Two side plates on a cart's drawbar carry the frame that drops and locks a robot to the cart. One design must serve both sides.

Datum: the robot's hitch pin, and the drawbar's centre line. Positions are (back, up) in mm.
- Drawbar: 25 mm square, M4 bolts at (85, 0) and (203, 0).
- Frame hinge: M6 shoulder screw at (132, 27.5). The frame lies level and lifts 45°, plus 5° spare at both ends. Its 4 mm stop pin is 22 mm from the hinge, toward the hitch pin when the frame is level.
- Lock: M6 shoulder screw at (176.5, 33.9), turns 25° upward from level; 4 mm stop pin 20 mm behind it.
- Lock spring: M3 post at (108, -1).
- Release cable stop: M4 bolt at (208, 90).
- A guide block on the cart must be stopped at 218 back.
- Pull: 80 N, shared by the pair; 90 N at the stop.

Two a year.

Everything this plate holds lies in one plane, so one laser-cut outline can set all the positions. I use 3 mm 6061-T6. The loads are small: 40 N per plate, 27.5 mm above the bolts, is only 1.1 N m over a bolt spacing of 118 mm. The thickness also gives the M3 spring post six threads.

The plate is 141 mm long. Its straight rear edge stands at 218 mm and is itself the stop for the guide block, so no extra piece is needed. A narrow arm rises at the back to hold the cable stop.

Two curved slots, 4.5 mm wide, limit the frame and the lock. Being cut with the pivots, they need no adjustment. The frame's slot spans 55°, which includes the spare 5° at both ends.

A window between the drawbar bolts saves weight and leaves over 8 mm of metal below each pivot. The pivot holes are 6.1 mm, close on the M6 threads. The plate is tumbled to take off sharp edges.

The part in CadQuery (millimetres):

```python
"""Coupling cheek. Its rear edge meets the front guide when the cart is drawn in.

x runs back from the hitch pin, and y up from the floor: the drawbar's centre line lies at y = 278.
"""

from math import cos, degrees, radians, sin
import cadquery as cq

LARGE = 25
PLATE = 3
CLEAR = {3: 3.4, 4: 4.5, 5: 5.5, 6: 6.6, 8: 9, 10: 11}
TONGUE_Z = 278
TONGUE_TOP = TONGUE_Z + LARGE / 2
NOSE_T = 8
TIP_BAR = 14
TIP_TAIL = (30, 12)
TIP_PIN = 22
TIP_HINGE = (132, TONGUE_TOP + NOSE_T + TIP_BAR / 2)
TIP_TURN, TIP_OVER = 45, 5  # it is lifted so much further, to let the lock snap in
LOCK_NOSE = 30
LOCK_TURN = 25
LOCK_PIN = 20
LOCK_ANCHOR = (108, 277)
WIRE_STOP = (208, 368)
CHEEK_BOLTS = (85, 203)
CART_Y = 382
DRAW = 346
GUIDE_Y = (190, 470)
TONGUE_GUIDE = (56, 45, 16)


def polar(length, angle, origin=(0, 0)):
    return origin[0] + length * cos(radians(angle)), origin[1] + length * sin(radians(angle))


LOCK = polar(TIP_TAIL[1] / 2 + LOCK_NOSE, 90 - TIP_TURN, polar(TIP_TAIL[0] - 3, -TIP_TURN, TIP_HINGE))  # the tail's thrust runs through its pivot


def outline(points, radius):
    """A polygon with rounded corners, as thick as the plate."""
    return cq.Workplane("XY").polyline(points).close().extrude(PLATE).edges("|Z").fillet(radius)


def window(points, radius=5):
    return outline(points, radius)


def holes(points, d):
    return cq.Workplane("XY").pushPoints(points).circle(d / 2).extrude(PLATE)


def stop_slot(centre, radius, start, turn, pin):
    """The curved slot in which a stop pin runs from end to end."""
    slack = degrees(0.25 / radius)
    first, last = start + slack, start + turn - slack
    middle = (first + last) / 2
    half = (pin + 0.5) / 2
    inner, outer = radius - half, radius + half
    return (
        cq.Workplane("XY")
        .moveTo(*polar(outer, first, centre))
        .threePointArc(polar(outer, middle, centre), polar(outer, last, centre))
        .threePointArc(polar(half, last + 90, polar(radius, last, centre)), polar(inner, last, centre))
        .threePointArc(polar(inner, middle, centre), polar(inner, first, centre))
        .threePointArc(polar(half, first - 90, polar(radius, first, centre)), polar(outer, first, centre))
        .close()
        .extrude(PLATE)
    )


low, front, rear = TONGUE_TOP - LARGE + 3, CHEEK_BOLTS[0] - 8, CART_Y - DRAW + GUIDE_Y[0] - TONGUE_GUIDE[2] / 2
cheek = (
    outline([(front, low), (rear, low), (rear, WIRE_STOP[1] + 8), (WIRE_STOP[0] - 8, WIRE_STOP[1] + 8), (192, 330), (116, 330), (102, 314), (front, 288)], 3)
    .cut(window([(118, low + 8), (194, low + 8), (194, 300), (146, 300), (138, 294), (118, 294)], 4))
    .cut(holes([(y, TONGUE_Z) for y in CHEEK_BOLTS] + [WIRE_STOP], CLEAR[4]))
    .cut(holes([TIP_HINGE, LOCK], 6.1))
    .cut(holes([LOCK_ANCHOR], 3))
    .cut(stop_slot(TIP_HINGE, TIP_PIN, 180 - TIP_TURN - TIP_OVER, TIP_TURN + 2 * TIP_OVER, 4))
    .cut(stop_slot(LOCK, LOCK_PIN, 0, LOCK_TURN, 4))
)

result = cheek
```
